This cross wall stiffens the welded steel body of a low towing vehicle and carries the front end of its drive unit. 300 are needed a year, for dry indoor use.

Heights are from the floor, x from the centre line.
- Side walls: inner faces at x ±207. Keep 20 mm off the floor.
- Roof frame: underside at 282, 5 mm thick, with slots for 30 mm tabs at x ±70.
- Floor plate in front (100 to 108) and drive shelf behind (224 to 232): each has two tabs, 30 wide and 4 long, at x ±70.
- The shelf brings up to 600 N up or down, 18 mm behind the wall, and 320 N fore and aft.
- Two 8 mm lifting lugs join the rear face at x ±110, from 236 to 280; 520 N together.
- Cable bundles pass at x ±178, height 245, in grommets for 34 mm holes.
- A rubber sweeper is held on the front by M5 screws at x 0 and ±120, height 37.

The wall has to locate its neighbours for welding as well as carry them. A flat S235 plate does both: the laser cuts outline, slots and holes in one go, and nothing needs folding.

I take 5 mm. The shelf's 600 N at 18 mm makes 10.8 Nm. If only the 60 mm of plate at the two tabs bent, the stress would be 10,800 / (60 × 5² / 6) = 43 MPa. The plate also gives the sweeper's M5 screws 5 mm of thread, tapped in a jig.

The outline is 414 mm wide and runs from 20 to 282 mm. Two tabs on top rise 4 mm into the roof frame's 5 mm, so they stay below its upper face. The four slots are 30.2 x 8.2 mm, which leaves 0.2 mm of play for the neighbours' tabs. These plates therefore find their places before welding. The two cable holes are 34 mm. The upper corners are bevelled by 4 mm. The wall is powder-coated with the finished body.

The model, in OpenSCAD:

```openscad
// Front bulkhead.

$fn = 96;

SKIN = 3;
WEB = 5;
PLATE = 8;
SIDES = [1, -1];  // left, right
HALF = 210;
INNER = HALF - SKIN;
SKIRT = 20;
ROOF = 290;
UNDER = ROOF - SKIN;
FRAME_Z = UNDER - WEB;
TAB = 30;  // locating tabs of the weldment
TAB_X = 70;
TAB_PLAY = 0.2;
HARNESS_X = 178;  // power on the right wall, signals on the left
HARNESS_Z = 245;
GROMMET_HOLE = 34;
FLOOR_Z = 100;
SWEEPER_SCREWS = [for (x = [-120, 0, 120]) [x, 37]];
LIFT = 40;
SLIDE_Z = 162;
SLIDE_TOP = SLIDE_Z + PLATE;
CARRIER_Z = SLIDE_TOP + LIFT + 2;
CARRIER_T = 12;
CARRIER_TOP = CARRIER_Z + CARRIER_T;

module holes(points, diameter) {
    for (p = points) translate(p) circle(d = diameter);
}

module tab_slots(points) {
    for (p = points) translate(p) square([TAB + TAB_PLAY, PLATE + TAB_PLAY], center = true);
}

module tabs(y, height) {
    for (s = SIDES) translate([s * TAB_X, y]) square([TAB, 2 * height], center = true);
}

// Outline of a bulkhead; its upper corners clear the walls' bends.
module cross_wall(top) {
    polygon([
        [INNER, SKIRT], [INNER, top - 4], [INNER - 4, top],
        [-INNER + 4, top], [-INNER, top - 4], [-INNER, SKIRT]
    ]);
}

module bulkhead() {
    translate([0, WEB, 0]) rotate([90, 0, 0]) linear_extrude(WEB) difference() {
        union() {
            cross_wall(FRAME_Z);
            tabs(FRAME_Z, WEB - 1);
        }
        tab_slots([for (s = SIDES, z = [FLOOR_Z, CARRIER_TOP]) [s * TAB_X, z + PLATE / 2]]);
        holes([for (s = SIDES) [s * HARNESS_X, HARNESS_Z]], GROMMET_HOLE);
        holes(SWEEPER_SCREWS, 5);
    }
}

bulkhead();
```
